Six fixed legs of a large display spider plug into its chassis. Design the receiver for one.

Take the centre of its mouth as datum. The leg is a steel pipe, 21.3 mm outside with a 2.6 mm wall, and runs 70 mm in. Its upper wall has two 6.6 mm holes, 20 and 45 mm from the mouth. A 10 mm chassis plate carries the receiver from the side: it has a notch with parallel edges 18 mm apart, closed 70 mm behind the mouth.

A visitor's hand at the far end of the leg gives 122 N m of bending at the mouth, or up to 43 N m of twist about the pipe. The leg must not rattle, and it goes in after the chassis has been welded and painted. Volume: 120 a year.

The bore is 22 mm. Its 0.7 mm of play lets the leg slide in after welding and paint, but it would rattle, so two M6 screws come in from above at 20 and 45 mm. Each passes the pipe's upper wall and presses on the lower one, which clamps the pipe against the bore.

The same screws stop the twist. At the pipe wall's mean radius of 9.35 mm, 43 N m is 4.6 kN, or 2.3 kN for each screw.

Thick S355 tube, 35 mm outside, gives a 6.5 mm wall: more than six turns of M6 thread without a welded nut. Bending at the mouth is then only 34 MPa.

The round outside settles 2.5 mm into the 18 mm notch and rests on both edges, so the plate sets its direction. At 70 mm long it ends against the closed end of the notch. Each piece is a saw cut and two tapped holes.

The part in CadQuery (millimetres):

```python
"""Leg socket. The mouth at the origin, two M6 holes on top. Its ends are square."""

import cadquery as cq

SOCKET_D = 35
SOCKET_BORE = 22
SOCKET_L = 70
SOCKET_SCREWS = (20, 45)

socket = (
    cq.Workplane("YZ")
    .circle(SOCKET_D / 2)
    .circle(SOCKET_BORE / 2)
    .extrude(-SOCKET_L)
)
screws = (
    cq.Workplane("XY")
    .pushPoints([(-back, 0) for back in SOCKET_SCREWS])
    .circle(6 / 2)
    .extrude(SOCKET_D)
)

result = socket.cut(screws)
```
